- Fills the gap between a robot's thin rear cover and its steel chassis at a fixing screw, so that tightening the screw doesn't dent the cover.
- Datum: the screw's axis on the chassis wall, a flat plate with an M4 thread.
- The cover's inner face is 5.6 mm from the wall at that axis and comes 3° closer toward the rear.
- The cover is 3 mm ABS, with an opening 22 mm long and 15 high, corner radius 6, centred on the screw.
- Screw: M4 x 8 with a button head 7.6 mm in diameter and 2.2 high. The head must lie below the cover's surface.
- A tug at the cover puts up to 100 N on one screw.
- Two on each side of the machine, 1,200 a year; one piece for both sides.

The gap is a wedge, so the spacer is one too: 5.6 mm high at the screw, with its outer face sloping 3°. I sinter it in PA12. A mould would be one more tool for a very small part, and the slope costs nothing in powder.

It is bonded behind the cover's opening and comes off with the cover. The outline is 34 x 26 mm, 6 mm more than the opening at front and rear and 5.5 mm above and below. That leaves about 530 mm² of bond, so a 100 N tug gives 0.2 MPa.

The pocket continues the cover's opening, 22 x 15 mm, down to a 2.5 mm floor with a 4.5 mm hole. The screw clamps this floor to the chassis, and the cover itself isn't squeezed. The head ends 5.6 + 3 − 2.5 − 2.2 = 3.9 mm below the surface. Below the floor, 5.5 mm of the screw are left for the thread.

The cup is the same above and below its middle, so it fits left and right.

The model, in FreeCAD:

```python
"""Rear cup."""

import math

import FreeCAD as App
import Part
from FreeCAD import Vector

CLEAR = {3: 3.4, 4: 4.5, 5: 5.5, 6: 6.6, 8: 9}  # clearance holes for screws
HALF = 248
REAR_SEAM = 764
REAR_TAPER = 3
WALL = 3
PANEL = 4
REAR_SCREWS = [(791, 609), (791, 287)]
RECESS, CUP = (22, 15, 6), (34, 26)  # screw recess: length, height, radius; its cup behind the panel
FRAME_OUT = 238


def tan(degrees):
    return math.tan(math.radians(degrees))


def rounded_block(length, width, r, z, height):
    """A block centred on the z axis, standing on level z, with round upright corners."""
    block = Part.makeBox(length, width, height, Vector(-length / 2, -width / 2, z))
    upright = [e for e in block.Edges if e.BoundBox.ZLength > height / 2]
    return block.makeFillet(r, upright)


def screw_cup():
    """Bonded behind a screw recess; stands on the frame with x along the robot. The rear shell's is a wedge."""
    high = HALF - PANEL - FRAME_OUT
    cup = rounded_block(CUP[0], CUP[1], 8, 0, high + 3)

    high = HALF - WALL / math.cos(math.radians(REAR_TAPER)) - FRAME_OUT - (REAR_SCREWS[0][0] - REAR_SEAM) * tan(REAR_TAPER)
    x, y = CUP[0] / 2 + 1, CUP[1] / 2 + 1
    profile = Part.makePolygon([
        Vector(-x, -y, -1),
        Vector(x, -y, -1),
        Vector(x, -y, high - x * tan(REAR_TAPER)),
        Vector(-x, -y, high + x * tan(REAR_TAPER)),
        Vector(-x, -y, -1),
    ])
    wedge = Part.Face(profile).extrude(Vector(0, 2 * y, 0))
    cup = cup.common(wedge)

    cup = cup.cut(rounded_block(RECESS[0], RECESS[1], RECESS[2], 2.5, 10))
    return cup.cut(Part.makeCylinder(CLEAR[4] / 2, 3))


result = screw_cup()
Part.show(result)
```
